- Closes the wiring opening at the rear of a robot's base and carries its electrical connections. 100 a year.
- Datum: the base's centreline and mounting face. The opening is 139 wide and runs from 22.5 to 157.5 up. Six M5 threads lie 79 to either side, at heights 30, 90 and 150. The flat face is at least 176 wide and 172 high.
- Outside: a connector, 43 x 140 over its flange, with a 34 x 111 body passing inward and four M4 screws at 32 x 130; a battery box, 76 square, with two M4 screws 86 apart and a lead leaving 32 from its centre.
- Inside: a 60 x 126 circuit board on M3 posts at 50 x 116. It must fit through the opening.
- Two M5 earth studs are needed.
- Someone may tread on the cable: 200 N, 120 mm out from the face.
- Indoors, oily dust.

Everything here hangs on one flat face, so the panel is a laser-cut plate of S235, 176 x 156 x 4, powder coated, with no bends. At 4 mm the plate takes its own threads: five turns of M5 and nearly six of M4, so connector, battery box, board posts and earth studs need no welded nuts. Powder all over would clog these threads and insulate the earth studs, so before coating the threads are plugged and a 12 mm circle is masked round each stud, on both faces. That leaves bare steel under a 10 mm toothed washer outside and a ring terminal inside.

The connector's 35 x 112 cut-out sits 40 to one side of the centreline and the battery box 34 to the other. That leaves about 15 mm between their bodies. The board lies behind the battery box and stays inside the opening. An 8 mm hole lets the battery lead through. The earth studs stand between the two devices, near the top and bottom.

A foot on the cable gives 200 N × 0.12 m = 24 N m. Over the 120 mm between the top and bottom screw rows that is 200 N, little for M5 screws.

CAD program (FreeCAD, mm):

```python
"""Connector panel, lying flat: X across from the base's centreline, Y up from its mounting face, Z from the panel's outer face inward."""

import FreeCAD as App
import Part
from FreeCAD import Vector


def grid(us, vs):
    return [(u, v) for u in us for v in vs]


def rect(u0, u1, v0, v1, r):
    block = Part.makeBox(u1 - u0, v1 - v0, PANEL_T, Vector(u0, v0, 0))
    return block.makeFillet(r, [e for e in block.Edges if e.BoundBox.ZLength > PANEL_T / 2])


def rounds(points, d):
    return [Part.makeCylinder(d / 2, PANEL_T, Vector(u, v, 0)) for u, v in points]


CLEAR = {3: 3.4, 4: 4.5, 5: 5.5, 6: 6.6, 8: 9, 10: 11, 12: 13.5, 16: 18}
PANEL_T = 4
PANEL_TAPS = grid((-79, 79), (30, 90, 150))
SOCKET_AT, BATTERY_AT, PANEL_EARTHS = (-40, 90), (34, 90), grid((-9,), (146, 34))  # on the connector panel
SOCKET_POINTS = grid((-16, 16), (-65, 65))
SOCKET_CUT_OUT = (35, 112)
BATTERY_POINTS = grid((0,), (-43, 43))
ENCODER_BOARD = (60, 126)


def board_holes(size, at=(0, 0)):
    return grid(*((middle - side / 2 + 5, middle + side / 2 - 5) for side, middle in zip(size, at)))


def shifted(points, by):
    return [(u + by[0], v + by[1]) for u, v in points]


# Before powder coating, all threads are plugged and a 12 mm circle is masked round each earth stud, on both faces
panel = rect(-88, 88, 12, 168, 6)
holes = [
    *rounds(PANEL_TAPS, CLEAR[5]),
    *rounds([(BATTERY_AT[0] - 32, BATTERY_AT[1])], 8),
    rect(*(middle + side * size / 2 for middle, size in zip(SOCKET_AT, SOCKET_CUT_OUT) for side in (-1, 1)), 2),
]
taps = [
    *rounds(shifted(SOCKET_POINTS, SOCKET_AT) + shifted(BATTERY_POINTS, BATTERY_AT), 4),
    *rounds(board_holes(ENCODER_BOARD, BATTERY_AT), 3),
    *rounds(PANEL_EARTHS, 5),
]

result = panel.cut(holes + taps)
Part.show(result)
```
